Design the main length of a pallet truck's fork; there are two a truck, 600 a year. Distances run from the heel, where it is welded to an upright plate, and down from the fork's top, which is 85 above the floor when lowered.

- It enters pallet openings 100 high and may be up to 175 wide. A tapered tip is welded on at 975 and takes its section from yours.
- It carries 9.8 kN, centred at 600. Two 10 mm ribs, up to 44 deep, are welded inside it from the heel to 630 and share the bending.
- A roller arm turns inside it on a 30 pin at 715, 52 down. The arm with its washers and two 5 mm doublers, which are welded inside the fork, fills 157 of width. The pin presses up and toward the tip with 38 kN.
- An M6 screw at 695, 42 down, keeps the pin from turning. It may come on either side.
- Two rollers, 80 across and 70 wide, stand on the floor at 803 and 907 when the fork is down. The arm's rod joint, at 700, is 100 wide, rises to 1 below the fork's top as the arm turns, and is greased from above.
- A sensor lead leaves sideways at 958, 22 down, in a grommet for a 10 hole.

Keep 10 clear of the floor.

An open channel, top up, gives a flat face for the pallet and room below for the arm. I bend it from 6 mm S355, laser-cut with its openings. It is 170 wide and 50 deep, with an inside radius of 8. That leaves 158 between the sides, 1 more than the arm's stack.

The rollers reach 80 above the floor, and the underside of the top is at 79. So the top has a window, 274 x 110, from 675 to 949. Its heel end also clears the rod joint, by 5 a side, and opens it to a grease gun.

The pivot lies below the sides' edge, so each side grows a lobe round it, down to 13 above the floor. There are only 5 mm of steel under the bore, but 17 toward the tip, where the pin presses. With the doublers, each side bears 19,000 / (30 x 11) = 58 MPa. The bores are made after the doublers are welded in.

Both sides have the M6 and cable holes, so one piece suits either hand. The cable holes end only 3 from the bends, which would pull them oval, so these two are drilled after bending, not lasered. The top also has two 20 x 7 slots.

CAD program (FreeCAD, mm):

```python
"""Fork. A channel with the underside of its top at z = 0, the heel at x = 0 and the tip toward -x.
The constants give places on the truck: x from its body, where the heel is at -30, and z from the floor. FLAG_SCREW counts from the pivot."""

import math
import FreeCAD as App
import Part
from FreeCAD import Vector


def both(points):
    """The points, and their twins across the middle of the fork."""
    return [(x, s * y) for s in SIDES for x, y in points]


SIDES = (-1, 1)  # right, left
WALL_X = 0
HEEL_GAP = 5
HEEL_T = 25
HEEL_IN = WALL_X - HEEL_GAP
HEEL_X = HEEL_IN - HEEL_T
FORK_L = 1125
FORK_W = 170
FORK_T = 6
FORK_R = 8
FORK_TOP = 85
FORK_LOW = 35
TIP_L = 150
FORK_END = HEEL_X - FORK_L + TIP_L
FORK_UNDER, FORK_IN = FORK_TOP - FORK_T, FORK_W / 2 - FORK_T
WINDOW_X, WINDOW_L, WINDOW_W, WINDOW_R = -842, 274, 110, 12
TOP_SLOTS, TOP_SLOT = both([(-675, 52)]), (20, 7)
SIDE_HOLE = (-988, 63)
SIDE_HOLE_D = 10
FLAG_SCREW = (20, 10)
LOBE_R = 20
PIVOT = (-745, 33)
PIVOT_BUSH = (30, 34, 30)


def shifted(points, by):
    return [(x + by[0], y + by[1]) for x, y in points]


def bent(x0, x1, half, low, top, r):
    """A block with its two long top edges rounded."""
    block = Part.makeBox(x1 - x0, 2 * half, top - low, Vector(x0, -half, low))
    edges = [e for e in block.Edges
             if abs(e.CenterOfMass.z - top) < 0.01 and abs(e.CenterOfMass.y) > 1]
    return block.makeFillet(r, edges)


def strap(a, ra, b, rb):
    """Two circles and the tangents between them."""
    a, b = Vector(a[0], -FORK_W / 2, a[1]), Vector(b[0], -FORK_W / 2, b[1])
    lean = math.degrees(math.acos((ra - rb) / (b - a).Length))
    way = (b - a).normalize()
    left, right = [App.Rotation(Vector(0, 1, 0), s * lean).multVec(way) for s in (1, -1)]
    return Part.Face(Part.Wire([
        Part.LineSegment(a + right * ra, b + right * rb).toShape(),
        Part.Arc(b + right * rb, b + way * rb, b + left * rb).toShape(),
        Part.LineSegment(b + left * rb, a + left * ra).toShape(),
        Part.Arc(a + left * ra, a - way * ra, a + right * ra).toShape(),
    ]))


def slot(x, y, length, width):
    """A cutter for a slot along y through the top."""
    r, h, z = width / 2, (length - width) / 2, -1
    face = Part.Face(Part.Wire([
        Part.LineSegment(Vector(x + r, y - h, z), Vector(x + r, y + h, z)).toShape(),
        Part.Arc(Vector(x + r, y + h, z), Vector(x, y + h + r, z), Vector(x - r, y + h, z)).toShape(),
        Part.LineSegment(Vector(x - r, y + h, z), Vector(x - r, y - h, z)).toShape(),
        Part.Arc(Vector(x - r, y - h, z), Vector(x, y - h - r, z), Vector(x + r, y - h, z)).toShape(),
    ]))
    return face.extrude(Vector(0, 0, FORK_T + 2))


def side_hole(d, place):
    """A cutter for a hole through both sides."""
    return Part.makeCylinder(d / 2, FORK_W + 2, Vector(place[0], -FORK_W / 2 - 1, place[1]), Vector(0, 1, 0))


length = HEEL_X - FORK_END
low = FORK_LOW - FORK_UNDER  # lower edge of the sides
pivot, tip_hole = shifted([PIVOT, SIDE_HOLE], (-HEEL_X, -FORK_UNDER))
flag_screw = shifted([FLAG_SCREW], pivot)[0]

# the lobes around the pivot, below the edge of the sides
lobe = strap(pivot, LOBE_R, (pivot[0], pivot[1] + 30), LOBE_R + 24).extrude(Vector(0, FORK_W, 0))
lobe = lobe.cut(Part.makeBox(200, FORK_W + 2, 100, Vector(pivot[0] - 100, -FORK_W / 2 - 1, low)))

# the channel
fork = bent(-length, 0, FORK_W / 2, low, FORK_T, FORK_R + FORK_T)
fork = fork.fuse(lobe).removeSplitter()
fork = fork.cut(bent(-length - 1, 1, FORK_IN, -100, 0, FORK_R))

# openings in the top
window = Part.makeBox(WINDOW_L, WINDOW_W, FORK_T + 2,
                      Vector(WINDOW_X - HEEL_X - WINDOW_L / 2, -WINDOW_W / 2, -1))
window = window.makeFillet(WINDOW_R, [e for e in window.Edges if e.BoundBox.ZLength > 1])
cutters = [window]
cutters += [slot(x, y, *TOP_SLOT) for x, y in shifted(TOP_SLOTS, (-HEEL_X, 0))]

# holes in the sides
cutters.append(side_hole(PIVOT_BUSH[0], pivot))
cutters.append(side_hole(SIDE_HOLE_D, tip_hole))
cutters.append(side_hole(6, flag_screw))  # tapped in both sides, so that it suits either hand

for cutter in cutters:
    fork = fork.cut(cutter)

result = fork.removeSplitter()
Part.show(result)
```
